- In a mower's height setting, this wheel clicks into steps of 1 mm, carries the hanging cutter and gives a seal something to run on. The knob turns 270° for 30 mm.
- Datum: the top of the fixed acetal plate on which it lies and turns.
- Stem through its middle: 9.8 mm round, two flats 7.8 mm apart, both at its top, 26 mm up. With 0.6° of draft a side it thickens toward the foot, to 10.3 and 8.3 mm at the datum. A 2.5 mm cross pin at 8.2 mm hangs the stem, with 20 N on it, in this wheel.
- Detent: a leaf spring whose rounded nose, about 2 mm in radius, presses inward at a radius of about 33.5 mm, from 2 to 9 mm up.
- Seal: an O-ring, 14 x 2 mm, sits in the lid in a bore of 17.8 mm, from 14.9 to 16.9 mm up. The lid's hole below it is 15.4 mm. The lid comes down over the wheel first, then the ring is pushed on from above.
- Knob: its hub, 14 mm across, is screwed down onto this wheel's end, 18 mm up.
- Room: radius 36.5 mm; 10 mm high outside the lid's hole.
- 60,000 pieces a year.

A step of 1 mm is 270/30 = 9 degrees, so the rim has 40 teeth. They are low and blunt, from 33.2 to 35 mm radius, and the spring's nose settles between two of them. The rim is 6 mm high, enough for the spring, and a 2.4 mm web with six ribs joins it to the hub.

The hub is 14.6 mm across where the O-ring runs. In the 17.8 mm bore this leaves 1.6 mm for a 2 mm ring, a squeeze of 20%. Its end, 18 mm up, tapers at 20 degrees to 13.6 mm, less than the ring's bore, so the ring slides on without being cut.

The socket in the hub has two flats with 0.15 mm of play on the stem. The cross hole is 2.5 mm and grips the pin.

Acetal stands the clicking and moulds smooth enough for the seal. The plate is acetal too, a pair that squeaks and wears in steady dry running; here it can stay dry, since the wheel is only turned by hand and 20 N on its broad underside is less than 0.01 MPa. The cross hole is the only feature that needs a side pin.

CAD program (CadQuery, mm):

```python
"""Height wheel. Its hub turns in the knob's O-ring. The ring is greased with silicone, and slides on over a rounded lead-in that ends under its bore. The plate's top, the brief's datum, is at z = 170."""

import math
import cadquery as cq

KNOB_SEAT_Z = 199
KNOB_HUB_Z = 188
KNOB_SHAFT_D = 14.6
RING_LEAD_IN = (20, 1.4, 0.8)  # ISO 3601-2: its angle, and its length on the shaft and in the gland
CARRIER_Z, HEIGHT_TEETH, HEIGHT_R = (167, 170), 40, (33.2, 35)
CAM_PIN = (2.5, 14)
CAM_PIN_Z = 178.2


def polar(r, angle):
    return r * math.cos(math.radians(angle)), r * math.sin(math.radians(angle))


def drafted_block(x, length, width, root, tip, draft):
    """A block centred on (x, 0), of these sizes at its tip, and wider toward its root."""
    grow = 2 * (tip - root) * math.tan(math.radians(draft))
    return (
        cq.Workplane("XY", origin=(x, 0, root))
        .rect(length + grow, width + grow)
        .workplane(offset=tip - root)
        .rect(length, width)
        .loft(ruled=True)
    )


def flats(d, across, z0, z1, draft=0.0):
    """A round with two flats, of these sizes at z1."""
    foot = d / 2 + (z1 - z0) * math.tan(math.radians(draft))
    stem = cq.Workplane(obj=cq.Solid.makeCone(foot, d / 2, z1 - z0, cq.Vector(0, 0, z0)))
    return stem.intersect(drafted_block(0, 2 * d, across, z0, z1, draft))


def knob_stem(play=0.0):
    """The height cam's stem, whose two flats drive the height wheel and the knob."""
    return flats(9.8 + play, 7.8 + play, CARRIER_Z[1] - 1, KNOB_SEAT_Z - 3 + 2 * play, 0.6)


def cam_pin_hole(play=0.0):
    return cq.Workplane("YZ", origin=(-8, 0, CAM_PIN_Z)).circle((CAM_PIN[0] + play) / 2).extrude(88)


z, pitch, (root, tip) = CARRIER_Z[1], 360 / HEIGHT_TEETH, HEIGHT_R
tooth = ((root, -0.06), (root, 0.06), (tip, 0.44), (tip, 0.56))
r, (angle, lead, _) = KNOB_SHAFT_D / 2, RING_LEAD_IN
end = r - lead * math.tan(math.radians(angle))

wheel = (
    cq.Workplane("XY", origin=(0, 0, z))
    .polyline([polar(radius, pitch * (k + f)) for k in range(HEIGHT_TEETH) for radius, f in tooth])
    .close()
    .extrude(6)
)
floor_r = root - 2
mouth_r = floor_r + 4.6 * math.tan(math.radians(1))
wheel = wheel.cut(cq.Workplane(obj=cq.Solid.makeCone(floor_r, mouth_r, 4.6, cq.Vector(0, 0, z + 2.4))))

hub = (
    cq.Workplane("XZ")
    .polyline([(0, z + 1), (r + 0.17, z + 1), (r, KNOB_HUB_Z - lead), (end, KNOB_HUB_Z), (0, KNOB_HUB_Z)])
    .close()
    .revolve(360, (0, 0, 0), (0, 1, 0))
    .edges(cq.selectors.NearestToPointSelector((0, 0, KNOB_HUB_Z - lead)))
    .fillet(1)
    .edges(cq.selectors.NearestToPointSelector((0, 0, KNOB_HUB_Z)))
    .fillet(0.3)
)
wheel = wheel.union(hub)

rib_start, rib_end = 6, root - 1.5
rib = drafted_block((rib_start + rib_end) / 2, rib_end - rib_start, 1.4, z + 1, z + 5, 0.7)
for k in range(6):
    wheel = wheel.union(rib.rotate((0, 0, 0), (0, 0, 1), 60 * k))

result = wheel.cut(knob_stem(0.15)).cut(cam_pin_hole())
```
